- Job: carry a robot joint's output from its strain wave gear to the next link.
- Datum: the face that meets the link; plus is into the joint.
- Link: 136 bore, 13.5 deep, outside 148. Twelve radial M5 x 12 countersunk screws at -6.5 reach 7.2 into this part. The seam must stay sealed: a 1 mm O-ring lies in a 1.4 chamfer at the mouth of the link's bore, and a rubber band covers the screws.
- Gear: its output ring is 110 across, with its face at +9 and twelve M5 threads on a 100 circle.
- A lip seal for a 135 shaft runs from +3 to +7. The fixed housing starts at +2.6.
- A 58 x 7 ball bearing lies from +2 to +9 and must float endwise.
- A 32 centre tube for cables is held on the axis and turns with this part.
- Torque: 283 N m held, 353 peak, and up to 570 in a rare emergency stop, when the joint's brake slips.
- 600 a year.

Every interface is round and shares one axis, so the flange is turned from 6061-T6 in two chuckings, then drilled, tapped and hard-anodised on the seal's land.

A 135.94 spigot, 13 long, enters the link. Its wall is 13.2 thick, so the radial M5 threads stay blind. With 0.06 play the spigot does not seal by itself: the O-ring under the collar and the band over the screws keep the seam tight. A 2 mm collar stops against the link and clears the housing by 0.6.

The lip seal runs on the 135 land behind the collar. Bare 6061-T6 has about 95 Brinell where a seal lip wants about 400, so the lip would wear a groove and leak. The land is therefore hard-anodised 0.04 thick, which gives it 400 Vickers or more, and then polished to Ra 0.4. Half of the layer grows outward, so the land is turned to 134.96 first. Fits, joint faces and threads are masked: the layer would leave the spigot only 0.02 of its play, and close the bearing's 58.03 seat to 57.99, where the bearing no longer floats.

An 11.5 web joins spigot and gear. Twelve 5.5 holes take screws from the hollow side; at 570 N m each carries 570 / (12 × 0.05) = 950 N by friction. A shallow 110.06 recess centres the gear.

The bearing's seat is 0.3 deeper than the bearing needs, which lets it float. A boss 14 long, bored 31, takes the centre tube's turned end as a press fit and keeps it straight.

The part in FreeCAD (millimetres):

```python
"""Output flange 32."""

import math

import FreeCAD as App
import Part
from FreeCAD import Vector

PITCH = {2: 0.4, 3: 0.5, 4: 0.7, 5: 0.8, 6: 1, 8: 1.25, 10: 1.5, 12: 1.75}
CLEAR = {2: 2.4, 3: 3.4, 4: 4.5, 5: 5.5, 6: 6.6, 8: 9, 10: 11}
CAP_HEAD = {2: (3.8, 1.5), 3: (5.5, 2.5), 4: (7, 3), 5: (8.5, 4), 6: (10, 5), 8: (13, 6), 10: (16, 8)}  # ISO 4762: head, key
SLIP = 0.06
LEAD = 0.5
RETAINED = 0.03

d = 148  # across the seams
band = 13  # width of the seam band and length of the spigot
socket = 136
screw = 5
screws = 12
seam_screw = 12  # length
gear_d = 142
gear_z = 9
spline_d = 110
spline_pcd = 100
bearing_d = 58
tube_d = 32

BAND_T = 1.2
COLLAR = 2
FLANGE_WEB = 11.5
BEARING_W = 7
SEAL_RIM = 3.5
TUBE_SHOULDER = 3.5
TUBE_BOSS = 3
Z = Vector(0, 0, 1)

floor_z = gear_z - FLANGE_WEB


def turned(half):
    """Revolves a half section of (radius, height) or (radius, height, chamfer) about the z axis."""
    points = []
    for before, corner, after in zip(half[-1:] + half, half, half[1:] + half[:1]):
        here = Vector(corner[0], 0, corner[1])
        if len(corner) > 2:
            for p in (before, after):
                points.append(here + (Vector(p[0], 0, p[1]) - here).normalize() * corner[2])
        else:
            points.append(here)
    section = Part.Face(Part.makePolygon(points + points[:1]))
    return Part.makeSolid(section.revolve(Vector(0, 0, 0), Z, 360).Shells[0])


def bore(at, along, d, depth, thread=0):
    """A drilled hole. With thread (its length), d is the thread's size."""
    half = [(0, 0), (d / 2, 0)]
    if thread:
        core = d - PITCH[d]
        half += [(d / 2, thread), (core / 2, thread), (core / 2, depth), (0, depth + 0.3 * core)]
    else:
        half += [(d / 2, depth), (0, depth)]
    tool = turned(half)
    tool.Placement = App.Placement(at, App.Rotation(Z, along))
    return tool


def tapped(at, along, d, grip):
    """A blind thread for a screw that goes in by grip."""
    thread = math.ceil(2 * (grip + 1.5 * PITCH[d])) / 2
    return bore(at, along, d, thread + math.ceil(4 * PITCH[d]) / 2, thread)


def polar(r, angle, z=0):
    return Vector(r * math.cos(math.radians(angle)), r * math.sin(math.radians(angle)), z)


def circle_of(count, r, z=0):
    """Evenly spaced points that straddle the x axis."""
    return [polar(r, (k + 0.5) * 360 / count, z) for k in range(count)]


def flange_threads():
    grip = seam_screw - (d - socket) / 2 + BAND_T
    return [tapped(w * (socket / 2) - Z * (band / 2), w * -1, screw, grip) for w in circle_of(screws, 1)]


def flange_holes():
    return [bore(polar(spline_pcd / 2, k * 360 / screws, floor_z), Z, CLEAR[screw], FLANGE_WEB) for k in range(screws)]


def flange_section():
    # hub: the seal's land, hard-anodised 0.04 thick and polished to Ra 0.4; its size includes the layer
    spigot = (socket - SLIP) / 2
    hub = gear_d / 2 - SEAL_RIM
    hollow = (spline_pcd + CAP_HEAD[screw][0]) / 2 + LEAD
    spline = (spline_d + SLIP) / 2
    seat = (bearing_d + RETAINED) / 2
    tube = tube_d / 2 - LEAD
    foot = gear_z - BEARING_W - 0.3  # the rear bearing alone locates the shaft
    return [
        (hollow, -band),
        (spigot, -band, LEAD),
        (spigot, 0),
        (d / 2, 0),
        (d / 2, COLLAR),
        (hub, COLLAR),
        (hub, gear_z + 2, LEAD),
        (spline, gear_z + 2, LEAD),
        (spline, gear_z),
        (seat, gear_z, LEAD),
        (seat, foot),
        (seat - 2, foot),
        (seat - 2, floor_z + TUBE_SHOULDER),
        (tube, floor_z + TUBE_SHOULDER, 0.2),
        (tube, -band),
        (tube + TUBE_BOSS, -band),
        (tube + TUBE_BOSS, floor_z),
        (hollow, floor_z),
    ]


flange = turned(flange_section())
flange = flange.cut(flange_threads() + flange_holes())

result = flange
Part.show(result)
```
